This axle turns with a crane's rail wheel and is driven at one end. All distances are from the wheel's middle, positive toward the motor.

The wheel's hub is 114 wide, bore 70, pressed on, with a key 20 × 12 × 90. Two ball bearings, bore 60 and 22 wide, have their inner faces at ±100. A shaft seal with a 75 lip runs inside each bearing. On the motor side it runs on a loose spacer ring, 70 × 75, between hub and bearing. Outside that bearing follows a seal with a 55 lip. The gearmotor's hollow shaft, bore 40 with a key 12 × 8 × 90, reaches from 158 to 282 and is drawn on by an M12 screw.

The wheel carries up to 43 kN. The motor gives 300 N m at peak and hangs on the axle with 45 kg. Dusty hall, 600 a year.

Bending under the wheel governs: 43,000/2 × 111 = 2.4 kN m. Even if the section through the key seat is counted as only Ø62.5, that is 100 N/mm², reversing with each turn. Quenched and tempered 42CrMo4 bar carries it. At the drive end, 300 N m on Ø35 below the key makes 36 N/mm² of shear.

From the wheel on, every diameter steps down toward the motor, so the wheel, spacer, bearing and gearmotor all go on from that side. On the other side a solid Ø75 collar stops the wheel and carries the seal, and the second bearing goes on from that end. The wheel's seat is 70.09 for the press fit; the spacer's is 69.95, so that it slides. Then follow 60 for the bearing, a 55 neck for the seal, and 40 for the motor. Undercuts 0.3 deep clear the corners at the shoulders. The axle is 402 mm long, turned, with both key seats milled. The bearing seats are then ground, and so are the Ø75 collar and the Ø55 neck where the seals run, these two without feed: the spiral that turning leaves would carry grease out and dust in under the lips.

CAD program (CadQuery, mm):

```python
"""Driven axle."""

import cadquery as cq

WHEEL_W = 114
AXLE_D, AXLE_COLLAR_D, AXLE_SHOULDER = 70, 75, 100
AXLE_KEY = (20, 12, 90, 7.5, 4.9)  # DIN 6885: width, height, length, depth in shaft, in hub
DRIVE_END_D, DRIVE_KEY = 40, (12, 8, 90, 5, 3.3)  # in the gearmotor's hollow shaft; DIN 6885
AXLE_NECK_D, AXLE_TAP_L = 55, 28
UNDERCUT = (2.5, 0.3)  # at the shafts' shoulders: width and depth of DIN 509, without its radii
DRIVE_Y, DRIVE_T = 160, 120  # the travel gearbox: its face from the rail, its thickness
BEARINGS = {6205: (25, 52, 15), 6206: (30, 62, 16), 6208: (40, 80, 18), 6212: (60, 110, 22), 6217: (85, 150, 28),
            6308: (40, 90, 23), 51207: (35, 62, 18)}
SEAT = 0.011
SLIP = 0.05
HEAVY_PRESS = 0.09  # on the diameter of the wheel's seat
KEY_R = 0.5
AXLE_END = AXLE_SHOULDER + BEARINGS[6212][2]


def key_seat(key, d, z):
    """The cutter for a key seat on the +x side of a shaft, its middle at z."""
    floor = cq.Plane(origin=(d / 2 - key[3], 0, z), xDir=(0, 0, 1), normal=(1, 0, 0))
    return cq.Workplane(floor).slot2D(key[2], key[0]).extrude(key[1]).faces("<X").edges().fillet(KEY_R)


def undercut(d, shoulder):
    """The last of a seat that runs down to a shoulder."""
    width, depth = UNDERCUT
    return [(d / 2, shoulder + width), (d / 2 - depth, shoulder + width), (d / 2 - depth, shoulder)]


def bearing_journal():
    """Each end of an axle is listed from the outside toward the wheel, in (radius, distance from the wheel's middle)."""
    seat = BEARINGS[6212][0] + SEAT
    return [(seat / 2 - 1, AXLE_END), (seat / 2, AXLE_END - 2), *undercut(seat, AXLE_SHOULDER)]


def axle_outboard():
    return [*bearing_journal(), (AXLE_COLLAR_D / 2 - 1.5, AXLE_SHOULDER), (AXLE_COLLAR_D / 2, AXLE_SHOULDER - 4), (AXLE_COLLAR_D / 2, WHEEL_W / 2)]


def axle_inboard():
    spacer, seat = (AXLE_D - SLIP) / 2, AXLE_D + HEAVY_PRESS
    return [*bearing_journal(), (spacer - 1, AXLE_SHOULDER), (spacer, AXLE_SHOULDER - 2), (spacer, WHEEL_W / 2), (seat / 2, WHEEL_W / 2 - 2),
            *undercut(seat, -WHEEL_W / 2)]


def axle_drive_end():
    end, seat, neck = DRIVE_Y + DRIVE_T, DRIVE_END_D - SEAT, AXLE_NECK_D / 2
    return [(seat / 2 - 1, end), (seat / 2, end - 2), *undercut(seat, DRIVE_Y - 2), (neck - 1.5, DRIVE_Y - 2), (neck, DRIVE_Y - 6), (neck, AXLE_END)]


def axle(inboard):
    points = [*inboard, *((r, -z) for r, z in axle_outboard()[::-1])]
    return (
        cq.Workplane("XZ")
        .polyline([(0, points[0][1]), *points, (0, -AXLE_END)])
        .close()
        .revolve(360, (0, 0, 0), (0, 1, 0))
        .cut(key_seat(AXLE_KEY, AXLE_D, 0))
    )


# Tapped holes have the thread's major diameter.
result = (
    axle([*axle_drive_end(), *axle_inboard()])
    .cut(key_seat(DRIVE_KEY, DRIVE_END_D, DRIVE_Y + DRIVE_T / 2))
    .faces(">Z")
    .workplane(origin=(0, 0, 0))
    .cboreHole(10.3, 12, AXLE_TAP_L, AXLE_TAP_L + 6)
)
```
